The refrigerant drier and expansion valve of a chiller need a support beside the compressor, so that their brazed pipes don't carry them. Together with a pressure switch they weigh 0.27 kg, and the pipes pass on some vibration.

Datum: the first of two M4 base screws, at the base's top face; x points to the cabinet's right side, y to the rear, z up. The second screw is at x = 13. Both come from below.

- Drier: lying along y from −98 to 2, axis at x = 33, z = 102. It is 19 mm round from y = −78 to −18; its ends are thinner.
- Valve: 19 mm round, upright at x = 33, y = 34, from z = 93 to 122. Its coil sits on top, 36 mm round, from z = 122 to 150.
- Both are held by pipe clips, each with one M4 screw 17 mm from the tube's axis, driven from the right.
- Valve outlet: a pipe in foam of 20 mm outside diameter drops from the valve to z = 37, then runs toward x = −6, y = 82.
- Compressor foot: its edge is at x = −12; leave 5 mm for movement.

We build 2,000 a year.

Both bodies are 19 mm thick and share x = 33, so one flat upright at x = 23.5 touches both. It is 2 mm galvanised steel, laser-cut and bent.

The upright can't be a plain rectangle, because the valve's outlet pipe drops and then crosses its plane. Its lower part therefore stops at y = 14, and only an arm 35 mm high reaches back to the valve.

A wing is bent inward from the upright's rear edge, and the foot is bent forward from the wing. The wing stiffens the upright against sideways shaking. The foot ends 6 mm from the compressor's foot plate.

Four pressed-in M4 nuts take the two base screws and the two clip screws. All are then driven from outside, with no loose nut to hold behind the pipes.

CAD program (build123d, mm):

```python
"""Valve bracket. Carries drier and expansion valve.

The brief's datum lies at (98, 258, 28) here; the axes point the same ways.
"""

from build123d import *

BOTTOM = 25
SKIN = 1
PLATE = 2
BASE_Z = BOTTOM + SKIN
FLOOR = BASE_Z + PLATE
CLINCH = {3: (4.2, 6.3, 1.5), 4: (5.4, 7.9, 2), 6: (8.7, 11, 4)}  # hole, body, height
HEADER_X = 131
DRIER_D = 19
LIQUID_Z = 130
VALVE_Y = 292
BRACKET_X, BRACKET_Y, CLIP_REACH = HEADER_X - DRIER_D / 2, 272, 17
UP = (0, 0, 1)
DOWN = (0, 0, -1)
FORE = (0, -1, 0)
AFT = (0, 1, 0)
RIGHT = (1, 0, 0)
CUT = Mode.SUBTRACT


def level(z):
    return Plane.XY.offset(z)


def side(x):
    """Sketches in y and z; faces right."""
    return Plane.YZ.offset(x)


def facing(way, points):
    return [Plane(p, x_dir=AFT if way[0] else RIGHT, z_dir=way).location for p in points]


CLIPS = [Plane((BRACKET_X, 222, LIQUID_Z - CLIP_REACH), x_dir=UP, z_dir=RIGHT).location,  # on drier and valve
         Plane((BRACKET_X, VALVE_Y + CLIP_REACH, LIQUID_Z + 12), x_dir=FORE, z_dir=RIGHT).location]
BRACKET_SCREWS = facing(DOWN, [(x, BRACKET_Y - 14, BASE_Z) for x in (98, 111)])


def strip(plane, corners, length, t, radii=None):
    """Bent sheet. The corners run along one face with the metal on their left; radii are inside the bends."""
    points = [Vector(*c) for c in corners]
    ways = [(b - a).normalized() for a, b in zip(points, points[1:])]
    lefts = [Vector(-w.Y, w.X) for w in ways]
    far = [p + (a + b) * t / (1 + a.dot(b)) for p, a, b in zip(points, lefts[:1] + lefts, lefts + lefts[-1:])]
    turns = [(r, a.cross(b).Z > 0) for r, a, b in zip(radii or [t] * len(ways), ways, ways[1:])]
    with BuildPart() as bent:
        with BuildSketch(plane):
            with BuildLine():
                FilletPolyline(*points, radius=[r + t * left for r, left in turns])
                FilletPolyline(*far, radius=[r + t * (not left) for r, left in turns])
                Line(points[0], far[0])
                Line(points[-1], far[-1])
            make_face()
        extrude(amount=length, dir=plane.z_dir)
    return bent.part


def pierce(places, d, depth=10):
    with Locations(*places):
        Cylinder(d / 2, 2 * depth, mode=CUT)


def block(xs, ys, zs, mode=Mode.ADD):
    with Locations([tuple(sum(span) / 2 for span in (xs, ys, zs))]):
        Box(*[abs(b - a) for a, b in (xs, ys, zs)], mode=mode)


xs, top = (BRACKET_X - PLATE, BRACKET_X), LIQUID_Z + 19
with BuildPart() as bracket:
    block(xs, (205, BRACKET_Y - 6), (FLOOR, top))
    block(xs, (205, VALVE_Y + 26), (LIQUID_Z - 16, top))
    add(strip(level(FLOOR + 6), [(BRACKET_X, BRACKET_Y - 10), (BRACKET_X, BRACKET_Y), (92, BRACKET_Y)], 76, PLATE))
    add(strip(side(92), [(BRACKET_Y - 22, FLOOR), (BRACKET_Y, FLOOR), (BRACKET_Y, FLOOR + 12)], 25, PLATE))
    pierce(BRACKET_SCREWS + CLIPS, CLINCH[4][0], 5)

result = bracket.part
```
